- One half of a clamp that grips a polyurethane line, Ø2 mm, from which an underwater camera or its weight hangs. The other half exists.
- Datum: the clamp's axis, in the flat face where the halves meet.
- Line's path, half of it in each piece: in from the +y side, round a quarter bend of 6.5 mm radius centred on (−6.5, 6.5), and out along −x. The line is held as far as 8 mm from the axis on both sides.
- The other half is Ø11 mm, has a Ø2.3 mm hole on the axis and holds an M2 nut. On its −y side a tang stands 1.5 mm over the joint, from 5.7 mm off the axis outward. The screw is M2 × 10; its head, Ø4 × 1.6 mm, must bear 4 mm from the joint and lie sunk.
- Pull in the line: up to 3 N as a rule, 17 N when snagged.
- Fresh water, stones, cold hands.
- Yearly need: 30,000.

The clamp must hold 17 N without a knot or a sharp bend. The groove is 1.8 mm across for a 2 mm line, so closing the halves squeezes it by a tenth, and the quarter bend adds wrap. How much that grips on wet polyurethane has to be tested.

The body is a disc, Ø11 × 3.5 mm, with a Ø7.4 mm boss behind it. The boss is 3 mm high, so the screw's head sinks 2.5 mm into a pocket and bears 4 mm from the joint. The pocket is a hexagon of 4.06 mm across flats, which takes the round head and would take an M2 nut as well.

Two half-round nipples hold the line as far as 8 mm, so it leaves the clamp supported and not over the disc's edge. If they stopped there, the groove would end in a sharp edge, and the line would bend over it when the camera tilts or a snag pulls aside. So both go on past 8 mm. The pull comes in at the +y nipple: it is Ø6 mm and reaches 12 mm from the axis, and over the last 4 mm its groove flares on a radius of 6 mm, three times the line's diameter. That leads the line through 42° and leaves 0.57 mm of wall at the mouth. At the −x nipple, Ø4.4 mm, the line is slack: there it is enough to reach 9 mm and round the edge to 1 mm, which leaves 0.3 mm of wall at the very end.

The other half still ends square at 8 mm, and on its side the line would bend over a sharp edge. Its designer is asked for the same two nipples, with the same flare and rounding.

The long nipple takes room from the camera, which turns on a pin in the tang, 13 mm from the axis. At 73° the camera's cable plug meets the nipple; if both nipples ended at 8 mm, the camera could turn 90°. To look level the camera turns 54° on the pin, and the line bends by the other 36°, which the flare covers. The camera's designer is asked for a stop at 70°, where 0.5 mm is left between plug and nipple.

Nylon with 30% glass keeps the joint flat under the screw. The piece is moulded flat face down; the core forms the groove, and 2° of draft frees the outside.

CAD program (CadQuery, mm):

```python
"""Clamp cap."""

import math
import cadquery as cq

CLEAR = {1.7: 2, 2: 2.3, 2.5: 2.9}
TETHER_D = 2
CLAMP_R = 5.5
CLAMP_HALF = 3.5
CLAMP_STUD = 6.5
CLAMP_SEAT = 4
CLAMP_BEND = 6.5
NIPPLE = 8  # the line is held as far as this
MOUTH_D, MOUTH_END, MOUTH_BEND = 6, 12, 3 * TETHER_D  # the +y nipple, where the pull comes in, ends in a flare
TAIL_END, TAIL_ROUND = 9, 1  # the -x nipple, where the line is slack, has a rounded edge


def tan(degrees):
    return math.tan(math.radians(degrees))


def clamp_shell():
    """Half a clamp, below z = 0, with a pocket that takes either the M2 nut or the screw's head."""
    stud_r = 7.4 / 2
    profile = [
        (0, 0),
        (CLAMP_R, 0),
        (CLAMP_R - CLAMP_HALF * tan(2), -CLAMP_HALF),
        (stud_r, -CLAMP_HALF),
        (stud_r - (CLAMP_STUD - CLAMP_HALF) * tan(2), -CLAMP_STUD),
        (0, -CLAMP_STUD),
    ]
    pocket = (
        cq.Workplane("XY", origin=(0, 0, -CLAMP_STUD))
        .polygon(6, 4.06 / math.cos(math.radians(30)))
        .extrude(CLAMP_STUD - CLAMP_SEAT)
    )
    hole = cq.Workplane("XY").circle(CLEAR[2] / 2).extrude(-CLAMP_SEAT)
    return (
        cq.Workplane("XZ")
        .polyline(profile)
        .close()
        .revolve(360, (0, 0, 0), (0, 1, 0))
        .cut(pocket)
        .cut(hole)
    )


def clamp_way(side=1, tail=TAIL_END + 1):
    """The line's way through a clamp: in from the flare on the +y side, in a bend past the screw, and out along x."""
    near = CLAMP_BEND * (1 - math.sqrt(0.5))
    return (
        cq.Workplane("XY")
        .moveTo(0, NIPPLE)
        .lineTo(0, CLAMP_BEND)
        .threePointArc((side * near, near), (side * CLAMP_BEND, 0))
        .lineTo(side * tail, 0)
    )


def flare():
    """The trumpet in which the groove opens toward the pull; it runs 0.5 past the nipple's end, to cut it clean."""
    r, last = TETHER_D / 2 - 0.1, math.asin((MOUTH_END + 0.5 - NIPPLE) / MOUTH_BEND)
    arc = [(r + MOUTH_BEND * (1 - math.cos(a)), NIPPLE + MOUTH_BEND * math.sin(a)) for a in (0, last / 2, last)]
    return (
        cq.Workplane("XY")
        .moveTo(0, NIPPLE)
        .lineTo(*arc[0])
        .threePointArc(arc[1], arc[2])
        .lineTo(0, arc[2][1])
        .close()
        .revolve(360, (0, 0, 0), (0, 1, 0))
    )


side = -1

mouth = cq.Workplane("XZ", origin=(0, 4.5, 0)).circle(MOUTH_D / 2).extrude(-(MOUTH_END - 4.5))
tail = cq.Workplane("YZ", origin=(side * 4.5, 0, 0)).circle(4.4 / 2).extrude(side * (TAIL_END - 4.5))
below = cq.Workplane("XY").rect(40, 40).extrude(-10)
cord = cq.Workplane("XZ", origin=(0, NIPPLE, 0)).circle((TETHER_D - 0.2) / 2).sweep(clamp_way(side))

result = (
    clamp_shell()
    .union(mouth.intersect(below))
    .union(tail.intersect(below))
    .cut(cord)
    .cut(flare())
    # the groove's edge at the end of the slack nipple
    .edges(cq.selectors.BoxSelector((side * TAIL_END - 0.1, -0.5, -1), (side * TAIL_END + 0.1, 0.5, 0.1)))
    .fillet(TAIL_ROUND)
)
```
